Connect a bought wheel to a driven axle. Two per rover, so 200 a year.

All lengths run outward from the shoulder on the axle, a ring face 18 mm across. The axle is 11.96 mm in diameter, to slide in a 12 mm bore, and ends at 29 mm. It holds a key 4 × 4 × 25 mm with round ends, centred at 14.5 mm and sunk 2.5 mm deep. An M5 screw in the axle's end, with a 20 mm washer, clamps your part against the shoulder.

The wheel's rim offers a flat face at 18 mm, a 24 mm bore from there outward, and three M5 threads on a 42 mm circle, open toward the body.

Torque reaches 11.5 N m in both directions, and bumps bring 200 N at 27 mm. The wheel has to run true and come off on site. It works in rain and road dirt.

Everything on this part is round about one axis, so it is turned from 6061-T6 bar, with nose, flange face and bore in one chucking so that the wheel runs true. The keyway is broached right through.

It is 30 mm long, 1 mm longer than the axle seat. The washer therefore presses on the hub and not on the axle's end.

The key settles the seat. At 11.5 N m it pushes with 1.9 kN at 6 mm radius. Over 21 mm of straight flank and 1.5 mm of height that is 61 MPa, which the alloy takes in both directions.

A nose of 23.95 mm centres the rim. A flange 56 mm across and 6 thick, with its face at 18 mm, carries it. Three 5.5 mm holes let the screws in from the body side, so they only clamp and do not centre. Over 4 mm of metal remains outside them.

The part in build123d (millimetres):

```python
"""Wheel hub. Keyed on the axle; the rim is centred on its nose and screwed to its flange. z runs outward, and the axle's shoulder lies at z = 20"""

import math
from build123d import *

CLEARANCE = {3: 3.4, 4: 4.5, 5: 5.5, 6: 6.6, 8: 9}  # screw: its hole
EDGE_BREAK = 0.3
HALF_W = 176
TRACK = 446
SPOKES = 3
WHEEL_SEAT = 9
HUB_SEAT_D = 12
HUB_KEY = (4, 25, 2.5)
HUB_Z, HUB_L, HUB_D, HUB_FLANGE_D, HUB_FLANGE_T, HUB_PCD = 20, 30, 24, 56, 6, 42
WHEEL_Z = TRACK / 2 - HALF_W
HUB_FACE, HUB_NOSE_D = WHEEL_Z - WHEEL_SEAT, HUB_D - 0.05


def polar(r, degrees, centre=(0, 0)):
    return centre[0] + r * math.cos(math.radians(degrees)), centre[1] + r * math.sin(math.radians(degrees))


def on(place, points, z=0, flip=False):
    return [place * Pos(x, y, z) * Rot(180 * flip, 0, 0) for x, y in points]


HUB_HOLES = [polar(HUB_PCD / 2, 360 / SPOKES * k) for k in range(SPOKES)]


def outline(points, radius=0, plane=Plane.XY):
    """A polygon, with all its corners rounded."""
    with BuildSketch(plane) as sketch:
        with BuildLine():
            Polyline(*points, close=True)
        make_face()
        if radius:
            fillet(sketch.vertices(), radius)
    return sketch.sketch


def oblong(x0, x1, y0, y1, radius=0, plane=Plane.XY):
    return outline([(x0, y0), (x1, y0), (x1, y1), (x0, y1)], radius, plane)


def section(*points):
    """Half section (radius, z) of a round piece."""
    return outline(points, plane=Plane.XZ)


def keyway_reach(bore, key):
    """From the axis to the floor of a hub's keyway."""
    return bore / 2 - key[2] + key[0] + 0.3


def keyway(bore, key, plane=Plane.XY):
    return oblong(0, keyway_reach(bore, key), -key[0] / 2, key[0] / 2, plane=plane)


bore, nose, flange, back, end = HUB_SEAT_D / 2, HUB_NOSE_D / 2, HUB_FLANGE_D / 2, HUB_FACE - HUB_FLANGE_T, HUB_Z + HUB_L
with BuildPart() as hub:
    revolve(section((bore, HUB_Z), (HUB_D / 2, HUB_Z), (HUB_D / 2, back), (flange, back), (flange, HUB_FACE), (nose, HUB_FACE), (nose, end), (bore, end)))
    rims = hub.edges().filter_by(GeomType.CIRCLE)
    chamfer(rims.group_by(Axis.Z)[0] + rims.group_by(Axis.Z)[-1] + rims.group_by(SortBy.RADIUS)[-1], EDGE_BREAK)
    extrude(keyway(HUB_SEAT_D, HUB_KEY), end, mode=Mode.SUBTRACT)
    with Locations(*on(Pos(0, 0, HUB_FACE), HUB_HOLES)):
        Hole(CLEARANCE[5] / 2)

result = hub.part
```
